This wheel moves surface water through a floating pool robot, and a second one like it propels the robot, so 20,000 are needed each year. It turns at 100 rpm about a horizontal axis that lies 3 to 6 mm above the waterline, in a channel 296 mm wide. Hexagonal hubs, 10.7 mm across flats, enter it from both ends; they reach 15 mm in from flanges that face each other 289.2 mm apart, and that distance varies with the hull. Fixed parts stand no closer than 36 mm to the axis. The motor can apply 0.18 N·m when a twig jams a blade. Sun and chlorinated water act on it all season.

The hubs plug into the ends and the blades can be straight, so the whole wheel has one constant section. That suits an extruded ASA profile sawn to length. A mould this long would need draft along the blades and cost far more than a die.

Eight blades reach a radius of 35 mm, at least 1 mm clear of the nearest fixed part. They are 1.8 mm thick, and the wall round the bore is 1.8 to 3 mm, so the profile cools fairly evenly. If a twig stops one tip, 0.18 / 0.035 = 5 N bends the blade. Spread over 20 mm of length that is about 13 MPa at the root, well within ASA's strength.

The hexagonal bore is 11 mm across flats, 0.3 mm over the hubs, so the wheel slides on them. At 286 mm long it has 1.6 mm of play at each end for the hull's variation, and at nominal width at least 11.8 mm of each hub stays engaged.

CAD program (CadQuery, mm):

```python
"""Paddle."""

import math
import cadquery as cq

PADDLE_R, PADDLE_X, BLADES, BLADE_T, PADDLE_BORE = 35, 143, 8, 1.8, 11


def paddle_section():
    """Outline of the extruded paddle, and its hexagonal bore."""
    blade = [(8.5, -BLADE_T / 2), (PADDLE_R - 0.4, -BLADE_T / 2), (PADDLE_R, -0.5), (PADDLE_R, 0.5), (PADDLE_R - 0.4, BLADE_T / 2), (8.5, BLADE_T / 2)]
    outline = []
    for k in range(BLADES):
        angle = math.radians((k + 0.5) * 360 / BLADES)
        c, s = math.cos(angle), math.sin(angle)
        outline += [(x * c - y * s, x * s + y * c) for x, y in blade]
    return (
        cq.Workplane("XY", origin=(0, 0, -PADDLE_X))
        .polyline(outline)
        .close()
        .moveTo(0, 0)
        .polygon(6, 2 * PADDLE_BORE / math.sqrt(3))
    )


paddle = paddle_section().extrude(2 * PADDLE_X)

result = paddle
```
